A heavy table turned by hand must not run on past its stations, so its hub needs a brake of about 4 N m that works dry, among card dust. The hub is a 62 mm steel cylinder that rises through a fixed steel deck and widens to an 84 mm flange 23 mm above it. An M5 thread in the deck, 52 mm behind the hub's axis, keeps the brake from turning, while an M6 bolt with 12 mm washers and a 67 N spring crosses 52 mm in front of the axis and supplies the squeeze; 300 brakes are made a year.

One slit ring does the whole job: the spring draws its two ears together and the bore grips the hub. Acetal is chosen because it slides on steel without oil. The 8 mm slit leaves room for the ears to close as the bore wears, so the spring keeps its hold.

The bore is 62 mm, like the hub, and the wall 10 mm. At 15 mm thick, the collar carries the bolt 7.5 mm above the deck, so the 12 mm washers clear the deck by 1.5 mm; the hub's flange is still 8 mm away. The ears are 12 mm thick each, with a 6.6 mm hole.

A tail behind the ring takes the anchor screw. It holds 4 N m / 0.052 m = 77 N, which is little for an M5.

Bore, slit and outline are milled from plate in one contour, since 300 a year would not pay for a mould. The drag itself is still to be tested.

The part in build123d (millimetres):

```python
"""Drag collar. A spring on the bolt through its ears draws it onto the hub."""

from build123d import *

HUB_D = 62
DRAG_D, DRAG_T, DRAG_SLIT, DRAG_EAR, DRAG_R = 82, 15, 8, 12, 4  # slit collar that brakes the hub with 3.5 to 4 N m
DRAG_ARM, DRAG_END = 52, 9  # from the axis to its bolt in front and its anchor behind, and on to their ends
CLEAR = {3: 3.4, 4: 4.5, 5: 5.5, 6: 6.6, 8: 9, 10: 11, 12: 13.5}
CUT = Mode.SUBTRACT
MIDDLE = [(0, 0)]


def boss(d, z0, z1, at=MIDDLE, on=Plane.XY, mode=Mode.ADD):
    with Locations(*[on.location * Pos(x, y, (z0 + z1) / 2) for x, y in at]):
        Cylinder(d / 2, abs(z1 - z0), mode=mode)


def drill(d, at=MIDDLE, z0=-2000, z1=2000, on=Plane.XY):
    boss(d, z0, z1, at, on, CUT)


reach = DRAG_ARM + DRAG_END
with BuildPart() as collar:
    with BuildSketch() as outline:
        Circle(DRAG_D / 2)
        Rectangle(DRAG_SLIT + 2 * DRAG_EAR, reach, align=(Align.CENTER, Align.MAX))
        Rectangle(2 * DRAG_END, reach, align=(Align.CENTER, Align.MIN))
        fillet([v for v in outline.vertices() if abs(v.Y) > 1 and abs(v.Y) < DRAG_ARM], DRAG_R)
        Circle(HUB_D / 2, mode=CUT)
        Rectangle(DRAG_SLIT, reach, align=(Align.CENTER, Align.MAX), mode=CUT)
    extrude(amount=DRAG_T)
    drill(CLEAR[5], [(0, DRAG_ARM)])
    drill(CLEAR[6], [(-DRAG_ARM, DRAG_T / 2)], on=Plane.YZ)

result = collar.part
```
